Design the part that holds a silicon wafer down inside a small shipping case. It sits between the lid and the wafer's back, and the lid turns while this part stands still.

Take the lid's bearing pad, 4 mm across, as datum and measure toward the wafer. The ceiling round the pad is 0.2 mm behind it. A 2.0 mm peg runs from the pad to 0.9 mm, then a 2.8 mm head to 1.4 mm; the head is formed after fitting and must never reach the wafer.

The wafer's back lies at 3.5 mm when shut, or 3.3 mm for thick wafers. The wafer is 50.8 mm across, with a flat 24.1 mm from its centre. Touch only the outer 4 mm, with 1 to 4 N in total and without scratching. The surrounding wall has a radius of 25.9 mm. The part is washed in water at 60 °C. Quantity: 50,000 a year.

Four arms at right angles share the force evenly round the wafer. Unfilled acetal is springy and has no glass to scratch silicon; injection moulding forms the sloped arms directly.

The arms rise 2.9 mm from a crease to round heels near 23 mm radius, inside the wafer's flat. Free height is 4.5 mm, so shutting bends them 1.0 mm, or 1.2 mm on a thick wafer. I estimate 2.4 to 3.0 N in all, to be tested. Force grows with thickness cubed: 1.0 mm in place of 0.8 mm would give about 4.7 N, over the limit.

A 0.8 mm collar holds the hub off the ceiling, so hub and arms bend together. Curves of 9 mm radius join the arms without sharp corners. The 2.2 mm bore turns on the peg, and a 3.2 mm counterbore sinks the head 0.2 mm below the hub's face. The rounded tips leave about 0.5 mm to the wall, because they slide outward as they bend.

The model, in build123d:

```python
"""Spring. Arms up, toward the wafer, along X and Y. z = 0 is the hub's back, 0.8 mm above the lid's pad."""

from math import radians, tan
from build123d import *

DRAFT = 1
CORNER_R = 0.8
SPRING_T = 0.8  # the thinnest wall that the mould fills
CREASE_X, HEEL_X, TIP_X = 14.5, 23, 25
ROOT_W, TIP_W, WAIST_R = 12, 10, 9
ARM_SLOPE = 19
ARM_RISE = (HEEL_X - CREASE_X) * tan(radians(ARM_SLOPE))
HEEL_R = 3  # a round heel bears on the wafer, inside its edge and its flat
HOLE_D = 3.2
COLLAR_D, COLLAR_H, COLLAR_BORE = 5.6, 0.8, 2.2  # keeps the hub off the cover, so that it flexes with the arms


def under_spring(z):
    """All that lies under a face of the spring whose hub is at z: it rises on four sides from crease to heel."""
    reach, floor, top = TIP_X + TIP_W, -2 * COLLAR_H, z + ARM_RISE
    crease, heel = (x - z * tan(radians(ARM_SLOPE / 2)) for x in (CREASE_X, HEEL_X))
    with BuildPart() as form:
        with BuildSketch(Plane.XZ, Plane.YZ) as side:
            Polygon((0, floor), (reach, floor), (reach, top), (heel, top), (crease, z), (0, z), align=None)
            fillet(side.vertices().sort_by_distance((heel, top, 0))[0], HEEL_R + z)
            mirror(about=Plane.YZ)
        extrude(amount=CREASE_X, both=True)
    return form.part


back, front = under_spring(0), under_spring(SPRING_T)
with BuildPart() as spring:
    with BuildSketch() as cross:
        with PolarLocations(0, 4):
            Polygon((0, -ROOT_W / 2), (TIP_X, -TIP_W / 2), (TIP_X, TIP_W / 2), (0, ROOT_W / 2), align=None)
        fillet([v for v in cross.vertices() if v.center().length < CREASE_X], WAIST_R)
        fillet([v for v in cross.vertices() if v.center().length > TIP_X], CORNER_R)
    extrude(amount=ARM_RISE + 2 * SPRING_T)
    add(front, mode=Mode.INTERSECT)
    add(back, mode=Mode.SUBTRACT)
    with BuildSketch():
        Circle(COLLAR_D / 2)
    extrude(amount=-COLLAR_H, taper=DRAFT)
    with Locations((0, 0, SPRING_T)):
        CounterBoreHole(COLLAR_BORE / 2, HOLE_D / 2, SPRING_T)

result = spring.part
```
